- The operating handle of a 100 A cabinet switch, swung by hand through 90°, from 45° up to 45° down. It fits either end of the shaft.
- Datums: the shaft axis and the mid-plane of a 4 mm steel core inside the lever, which carries the torque.
- Core: a 30.5 mm disc round the shaft, then a bar 17 mm wide to 73 mm out, widening to 22 mm at its end, 118 mm out. It has 4 mm holes at 24 and 110 mm for holding it.
- Shaft: a four-lobed cross, 22 mm over the lobes, 16 mm over the flats, lobes 6.5 mm wide. Its shoulder is 7.5 mm inboard of the mid-plane.
- From outboard, a 25 mm snap plug reaches the core's face and must be free to swell 0.4 mm a side.
- Switching takes an estimated 6.4 N m, with at most 80 N at the grip. Overload: 150 N at the grip.
- Room: 175 mm forward of the shaft, 19 mm outboard of the mid-plane.
- 50,000 a year, indoors.

With steel taking the torque, the plastic's work is to give the hand a grip and seat the lever on the shaft. Glass-filled nylon is injection moulded round the core.

- **Reach:** the grip's centre is 133.6 mm out, so switching takes 6.4 / 0.1336 = 48 N. The tip at about 149 mm stays inside the 175 mm limit.
- **Hub:** 33 mm across and 15 mm thick, so its inner face meets the shaft's shoulder. The cross continues through the plastic on that side. The outer side is bored 27 mm, which leaves the plug 1 mm all round to swell.
- **Shank:** 22 × 14 mm, enclosing the core.
- **Grip:** it widens to 30 mm. Hollows from both faces leave walls of about 3 mm and, beyond the core, a 3 mm middle web, which avoids a thick lump that would sink. Inside the hollows a 1.5 mm skin covers the core.
- **Beyond the core:** only 150 × 15.6 mm = 2.3 N m is left for the plastic.
- **Round holes:** 4.4 mm, on both faces, left by the pins that hold the core in the mould.

The model, in build123d:

```python
"""Lever."""

from build123d import *

DRAFT, FIT, PLAY = 0.6, 0.1, 0.2  # degrees; a side, at rest and running
CROSS_D = 22
CROSS_FLATS = 16
LOBE_W = 6.5
LEVER_R = 150
LEVER_DRAFT = 1
EDGE_R = 0.8
HUB_D, HUB_T, HUB_BORE = 33, 15, 27
SHANK_W, SHANK_T = 22, 14
COLLAR_AT, COLLAR_W, COLLAR_T, COLLAR_BOW = 73, 3, 15.5, 2
GRIP_R, GRIP_T, GRIP_WALL, HOLLOW_AT = 15, 18.5, 3, 85
SEAM, SEAM_SLOPE = 0.7, 20  # the bead round the lever's middle
GRIP_AT = LEVER_R - GRIP_R - 2 * SEAM
CORE_T, CORE_W, CORE_END, CORE_L, CORE_D, CORE_SKIN, CORE_R = 4, 17, 22, 118, 30.5, 1.5, 3
CORE_HOLES, CORE_HOLE = [(24, 0), (110, 0)], 4
FROM_X = (Align.MIN, Align.CENTER)


def cross(play=0):
    """The four lobes that the lever drives."""
    with BuildSketch() as lobes:
        Rectangle(CROSS_FLATS + 2 * play, CROSS_FLATS + 2 * play)
        for angle in (45, -45):
            Rectangle(2 * CROSS_D, LOBE_W + 2 * play, rotation=angle)
        Circle(CROSS_D / 2 + play, mode=Mode.INTERSECT)
    return lobes.sketch


def soft_pad(outline, height):
    """A drafted block with its top edge rounded."""
    with BuildPart() as pad:
        extrude(outline, height, taper=LEVER_DRAFT)
        fillet(pad.edges().group_by(Axis.Z)[-1], EDGE_R)
    return pad.part


def core_outline():
    with BuildSketch() as outline:
        Circle(CORE_D / 2)
        side = [(0, CORE_W / 2), (COLLAR_AT, CORE_W / 2), (CORE_L, CORE_END / 2)]
        Polygon(*[(x, -y) for x, y in side], *side[::-1], align=None)
        fillet(outline.vertices(), CORE_R)
    return outline.sketch


core, lobes = core_outline(), cross(FIT / 2)
bow = SagittaArc(*[(COLLAR_AT + COLLAR_BOW / 2, way * (SHANK_W + 1) / 2) for way in (-1, 1)], COLLAR_BOW)
collar = soft_pad(SlotArc(bow, COLLAR_W), COLLAR_T / 2)
shank = soft_pad(Rectangle(COLLAR_AT + 2 * PLAY, SHANK_W, align=FROM_X), SHANK_T / 2)
hub = soft_pad(Circle(HUB_D / 2), HUB_T / 2)
with BuildPart() as lever:
    with BuildSketch() as plan:
        with BuildLine():
            side = Polyline((COLLAR_AT, 0), (COLLAR_AT, -SHANK_W / 2), (GRIP_AT, -GRIP_R))
            TangentArc(side @ 1, (GRIP_AT, GRIP_R), tangent=side % 1)
            mirror(side, Plane.XZ)
        make_face()
    extrude(amount=GRIP_T, taper=LEVER_DRAFT)
    split(bisect_by=Plane((COLLAR_AT, 0, SHANK_T / 2), z_dir=(SHANK_T - GRIP_T, 0, 2 * (LEVER_R - COLLAR_AT))), keep=Keep.BOTTOM)
    fillet(lever.faces().sort_by(Axis.Z)[-1].edges().sort_by(Axis.X)[1:], EDGE_R)
    for block in (collar, shank, hub):
        add(block)
    with BuildSketch():
        add(plan.sketch)
        Rectangle(COLLAR_AT, SHANK_W, align=FROM_X)
        Circle(HUB_D / 2)
        offset(amount=SEAM)
    extrude(amount=SEAM / 2 + FIT, taper=SEAM_SLOPE)
    with BuildSketch(Plane.XY.offset(GRIP_WALL / 2)):  # the grip's hollow
        wide, narrow = GRIP_R - GRIP_WALL, SHANK_W / 2 - GRIP_WALL + 0.5
        with BuildLine():
            end = ThreePointArc((GRIP_AT, -wide), (GRIP_AT + wide, 0), (GRIP_AT, wide))
            neck = ThreePointArc((HOLLOW_AT, narrow), (HOLLOW_AT - narrow, 0), (HOLLOW_AT, -narrow))
            Line(end @ 1, neck @ 0)
            Line(neck @ 1, end @ 0)
        make_face()
    extrude(amount=GRIP_T, taper=-LEVER_DRAFT, mode=Mode.SUBTRACT)
    with BuildSketch():  # the pad over the core
        add(plan.sketch)
        offset(amount=-GRIP_WALL / 2)
        Rectangle(CORE_L + GRIP_WALL, HUB_D, align=FROM_X, mode=Mode.INTERSECT)
    extrude(amount=CORE_T / 2 + CORE_SKIN, taper=LEVER_DRAFT)
    with BuildSketch(Plane.XY.offset(CORE_T / 2)):  # left by the pins that hold the core
        with Locations(*CORE_HOLES):
            Circle(CORE_HOLE / 2 + PLAY)
    extrude(amount=SHANK_T, taper=-LEVER_DRAFT, mode=Mode.SUBTRACT)
    extrude(core, CORE_T / 2, mode=Mode.SUBTRACT)
    mirror(about=Plane.XY)
    with BuildSketch(Plane.XY.offset(CORE_T / 2)):
        Circle(HUB_BORE / 2)
    extrude(amount=HUB_T, taper=-DRAFT, mode=Mode.SUBTRACT)
    with BuildSketch(Plane.XY.offset(-CORE_T / 2)):
        add(lobes)
    extrude(amount=-HUB_T, taper=-DRAFT, mode=Mode.SUBTRACT)

result = lever.part
```
